This is the right-hand outside mirror of a 1:76 model bus. It stands out where people take hold, so it will be knocked, and it must survive that.

It fits a rectangular hole, 1.6 mm along the bus and 1.2 mm high, through a zinc wall 0.9 mm thick. Take the hole's middle on the outer face as the datum. Behind the wall there is room 3 mm along the bus, to 2.2 mm from the outer face. The cab window, which the mirror should hang beside, runs from 2.2 to 15.2 mm below the datum. The mirror may reach 3.5 mm out from the side.

We need 12,000 a year, put in last on the painted body, with no waiting for glue.

A rigid mirror on a thin arm would snap at the first knock. I mould this one in soft black elastomer, so that it folds and comes back.

The softness also serves the fixing. A tenon that fills the hole carries a barb 0.3 mm wider at each end. It squeezes through the wall and catches behind it, reaching 1.9 mm from the outer face. The rectangular tenon keeps the mirror from turning, and a foot of 2.4 x 2 mm covers the hole.

A 1.0 mm round arm goes out and down to the head, whose middle is 5.5 mm below the hole, beside the glass. The head is 2.7 x 4.4 x 1.2 mm, flat toward the rear and rounded in front. It clears the side by 0.2 mm and ends 2.9 mm out.

The tool parts through the arm and opens along the bus. The barb widens in that direction too, so it needs no slide.

The part in OpenSCAD (millimetres):

```openscad
// Off mirror.

$fn = 96;

UPPER_WALL = 0.9;
PLAY = 0.1;
ROD = 1;
MIRROR_FOOT = [2.4, 2];
MIRROR_HEAD = [2.7, 4.4];
MIRROR_TENON = [1.6, 1.2];  // it fills its hole in the wall, and catches behind it
MIRROR_BARB = 0.3;
MIRROR_DROP = 5.5;
eps = 0.01;

// A round rail in the XZ plane, out toward -x and then down.
module rod(out, drop, bend, diameter = ROD) {
    translate([-PLAY, 0, 0])
        rotate([0, -90, 0])
            cylinder(h = out - bend - PLAY + eps, d = diameter);
    translate([-out + bend, 0, -bend])
        rotate([90, 0, 0])
            rotate([0, 0, 90])
                rotate_extrude(angle = 90)
                    translate([bend, 0])
                        circle(d = diameter);
    translate([-out, 0, -drop])
        cylinder(h = drop - bend + eps, d = diameter);
}

module mirror_head(thickness = 1.2, corner = 0.9, round = 0.45) {
    width = MIRROR_HEAD[0];
    height = MIRROR_HEAD[1];
    profile = concat(
        [[0, -thickness / 2], [corner, -thickness / 2]],
        [for (a = [0:3.75:90])
            [corner - round + round * cos(a), thickness / 2 - round + round * sin(a)]],
        [[0, thickness / 2]]
    );
    // the rounded rim faces -y
    rotate([90, 0, 0])
        hull()
            for (x = [-1, 1], y = [-1, 1])
                translate([x * (width / 2 - corner), y * (height / 2 - corner), 0])
                    rotate_extrude()
                        polygon(profile);
}

// The foot on the body's side at x = 0, with its barbed tenon toward -x.
module mirror_bracket(thickness) {
    half = MIRROR_TENON[0] / 2;
    neck = UPPER_WALL + PLAY;
    edge = [
        [eps, half],
        [-neck, half],
        [-neck, half + MIRROR_BARB],
        [-neck - 0.9, half - MIRROR_BARB]
    ];
    // foot
    rotate([90, 0, 90])
        linear_extrude(height = thickness)
            offset(r = 0.4)
                offset(delta = -0.4)
                    square(MIRROR_FOOT, center = true);
    // tenon
    linear_extrude(height = MIRROR_TENON[1], center = true)
        polygon(concat(
            edge,
            [for (i = [len(edge) - 1:-1:0]) [edge[i][0], -edge[i][1]]]
        ));
}

out = 2 * PLAY + MIRROR_HEAD[0] / 2;

union() {
    rotate([0, 0, 180])
        mirror_bracket(UPPER_WALL);
    rod(out, MIRROR_DROP, 0.7);
    translate([-out, 0, -MIRROR_DROP])
        mirror_head();
}
```
